During a bake at 200 °C, which lasts up to two weeks, a soft quilt shields the electronics cabinet from the hot growth chamber. This part backs the quilt and holds it flat. Make 12 a year.

Datum: the centre of the pump port, seen from the chamber.

- Quilt: 40 mm thick, 4.5 kg. It reaches 315 mm left, 450 right, 450 up and 485 down.
- Behind: a flat steel plate, 570 wide and 440 high, centred on the datum. It has M6 threads at 260 mm to each side and 190 up and down, for shoulder screws with an 8 mm shoulder that passes through the quilt.
- Four posts of 50 mm diameter are welded to that plate, 168 mm to each side and 135 up and down.
- The port's flange, 203 mm across, is pushed through at assembly.
- A heater's neck, 90 mm square with corners of 4 mm radius, passes through 385 right and 230 down.

The quilt is soft and reaches past the plate behind it on every side, by 265 mm at the bottom, so it needs a stiff back of its own full size. I cut one from 2 mm stainless 304 sheet, 765 × 935 mm. It stands weeks at 200 °C without a coating that could burn or flake. A flat laser-cut blank needs no tooling for 12 a year.

The openings follow what passes through:

- 230 mm for the port, so its 203 mm flange goes in with 13.5 mm all round.
- 66 mm for each 50 mm post. The 8 mm of room clears the weld beads at their feet, and the sheet can lie flat on the plate.
- 91 mm square for the heater's neck. Only 0.5 mm is left on each side, which lets little hot air through to the cabinet.
- 6.6 mm for the four screws. Their M6 threads go through, but the 8 mm shoulders don't, so they clamp the sheet to the plate while the quilt stays uncrushed.

CAD program (OpenSCAD, mm):

```openscad
// Quilt wall.

$fn = 192;

MOUNT_Z = 1460;
MOUNT_HOLE = 230;
STANDOFFS = [for (y = [-168, 168], z = [-135, 135]) [y, z]];
QUILT_Y = [-315, 450];
QUILT_Z = [975, 1910];
QUILT_SCREWS = [for (y = [-260, 260], z = [-190, 190]) [y, z]];
BAKE_AT = [385, -230];
BAKE_NECK = 90;
SHEET = 2;

// Round holes at those points.
module holes(d, at = [[0, 0]]) {
    for (p = at)
        translate(p)
            circle(d = d);
}

// Rectangular pad or pocket with corners of radius r.
module pad(w, h, r, at = [0, 0]) {
    translate(at)
        offset(r = r)
            square([w - 2 * r, h - 2 * r], center = true);
}

linear_extrude(SHEET)
    difference() {
        pad(QUILT_Y[1] - QUILT_Y[0], QUILT_Z[1] - QUILT_Z[0], 10,
            [(QUILT_Y[0] + QUILT_Y[1]) / 2, (QUILT_Z[0] + QUILT_Z[1]) / 2 - MOUNT_Z]);
        holes(MOUNT_HOLE);
        holes(66, STANDOFFS);
        holes(6.6, QUILT_SCREWS);
        pad(BAKE_NECK + 1, BAKE_NECK + 1, 4, BAKE_AT);
    }
```
